This part closes one end of a mobile robot's welded frame and carries everything in the nose, about 12 kg. Heights are from the floor, x from the middle.

- Frame webs, 6.35 mm thick, meet its back at x ±264.5 to ±270.9, heights 238 to 312.
- Welded on like the webs: on the front, two 3 mm shelves across the width at heights 134 to 137 and 177 to 180, a stay from x -200 to 200 at heights 45 to 50, and two 20 mm wide bars at x ±134, heights 313 to 326; on the back, two 16 mm square lugs at x ±334, height 157.
- The end cover's side walls have their inner faces at x ±357. Their M5 screws sit 26 mm behind the plate's outer face, at heights 44, 197 and 305.
- Scanner bracket: M6 at x ±25, height 71.
- Lamp boards: M3 at x ±255 and ±325, height 237.
- Two floor lamps at x ±240, height 96, and a sounder at x -85, height 88, on M4 screws. Each has two: the lamps' are 38 mm apart, on a line that leans 20° outward at the top, and the sounder's 54 mm apart, one above the other.
- Cable bushes for 40 mm holes: x ±200 at 240, and x ±138 at 106.
- Cables are tied to the plate at x ±110, heights 205 and 245, and at x 60, height 205.
- Cooling air must reach the corners at about x ±298, height 85.

The cover's skirt ends at 25, and a sloping panel passes at 326. Indoor use. We need 500 a year.

The frame, shelves, stay, bars and lugs are welded on, but the cover, scanner, lamps and sounder arrive with screws, so the plate should hold threads by itself. I choose 6.35 mm S235: an M6 gets six turns and an M5 eight, with no nuts to reach behind.

It is laser-cut and folded into a shallow channel 714 mm wide. The two 50 mm flanges lie against the cover's side walls and put the cover screws near their middle. They also stiffen the plate's ends where these hang below the webs. Between the webs, 529 mm apart, they add nothing against a knock on the nose: there the plate relies on its own thickness and, at its foot, on the stay welded to its front. The shelves are cut back to 6 mm behind the scanner, so they help only to either side of it. It stands from 32 to 325 mm, clear of the skirt's edge and just under the sloping panel.

The larger openings come with the laser cut: four 40 mm cable holes, an upright 76 x 40 mm air slot near each end, and pairs of small slots for cable ties. The threaded holes are drilled and tapped in a jig after folding, so that the flange holes match the cover.

The part in build123d (millimetres):

```python
"""End plate. Origin on the floor, under its outer face. The end cover screws to its flanges."""

from build123d import *

T2 = 1.9
T3 = 3.04
T5 = 4.76
T6 = 6.35
BEND_R = {T2: 2, T3: 3.2, T5: 6, T6: 8}  # inside radius on the brake
BOTH = (1, -1)
HALF_W = 360
SEAM_Y = 552
COVER_SCREW_Y, COVER_SCREW_Z = 578, (44, 197, 305)
LENS_Z = 237
GRILLE_Z = 65
FRAME_Z0 = 32
END_PLATE_Y, END_PLATE_Z1 = 604, 325
SCANNER_SCREW_Z = 71
SCANNER_SCREWS = 50
GROMMET_HOLE = 40
TRUNK_X = 200
NOSE_HOLE_Z = 240
SCANNER_HOLE_X = 138
SCANNER_HOLE_Z = 106
SPOT_X = 240
SPOT_Z = 96
SPOT_SCREWS = 38
SPOT_DIP = 20
SOUNDER_AT, SOUNDER_SCREWS = (-85, 88), 54
LAMP_X = 290
LAMP_SCREWS = 70
TIE_SLOTS, NOSE_TIE_X, NOSE_TIE_Z = 11, 110, (205, 245)


def folded(points, t, r=None):
    """Section of a bent sheet: the points run along one face, and the metal lies to their left."""
    face = [Vector(*p) for p in points]
    left = [Vector(a.Y - b.Y, b.X - a.X).normalized() for a, b in zip(face, face[1:])]
    middle = [p + (a + b) * (t / 2 / (1 + a.dot(b))) for p, a, b in zip(face, left[:1] + left, left + left[-1:])]
    with BuildSketch(mode=Mode.PRIVATE) as section:
        with BuildLine():
            FilletPolyline(*middle, radius=(r or BEND_R[t]) + t / 2)
        trace(line_width=t)
    return section.sketch


def circles(plane, d, points):
    """A pattern of holes."""
    with BuildSketch(plane, mode=Mode.PRIVATE) as pattern:
        with Locations(*points):
            Circle(d / 2)
    return pattern.sketch


def pair(x, y):
    return [(x, y), (-x, y)]


SPOT_SEATS = [Pos(SPOT_X, SPOT_Z) * Rot(0, 0, -SPOT_DIP), Pos(-SPOT_X, SPOT_Z) * Rot(0, 0, 180 + SPOT_DIP)]
WARNER_SCREWS = [tuple((seat * Pos(0, s * span / 2)).position)[:2] for seat, span in [*zip(SPOT_SEATS, 2 * [SPOT_SCREWS]), (Pos(SOUNDER_AT), SOUNDER_SCREWS)] for s in BOTH]

half, flange = HALF_W - T3, END_PLATE_Y - SEAM_Y - 2
with BuildPart() as plate:
    extrude(Plane.XY.offset(FRAME_Z0) * folded([(-half, flange), (-half, 0), (half, 0), (half, flange)], T6), END_PLATE_Z1 - FRAME_Z0, dir=(0, 0, 1))
    with BuildSketch(Plane.XZ):
        with Locations(*pair(TRUNK_X, NOSE_HOLE_Z), *pair(SCANNER_HOLE_X, SCANNER_HOLE_Z)):
            Circle(GROMMET_HOLE / 2)
        with Locations(*pair(298, GRILLE_Z + 20)):  # cooling air, on its way to the grilles
            SlotOverall(76, 40, rotation=90)
        with Locations(*WARNER_SCREWS):
            Circle(4 / 2)
        with Locations(*pair(SCANNER_SCREWS / 2, SCANNER_SCREW_Z)):
            Circle(6 / 2)
        with Locations(*[p for z in NOSE_TIE_Z for p in pair(NOSE_TIE_X, z)], (60, NOSE_TIE_Z[0])), GridLocations(0, TIE_SLOTS, 1, 2):
            SlotOverall(10, 5)
        with Locations(*pair(LAMP_X, LENS_Z)), Locations(*pair(LAMP_SCREWS / 2, 0)):
            Circle(3 / 2)
    extrude(amount=-T6, mode=Mode.SUBTRACT)
    extrude(circles(Plane.YZ, 5, [(END_PLATE_Y - COVER_SCREW_Y, z) for z in COVER_SCREW_Z]), half, both=True, mode=Mode.SUBTRACT)

result = plate.part
```
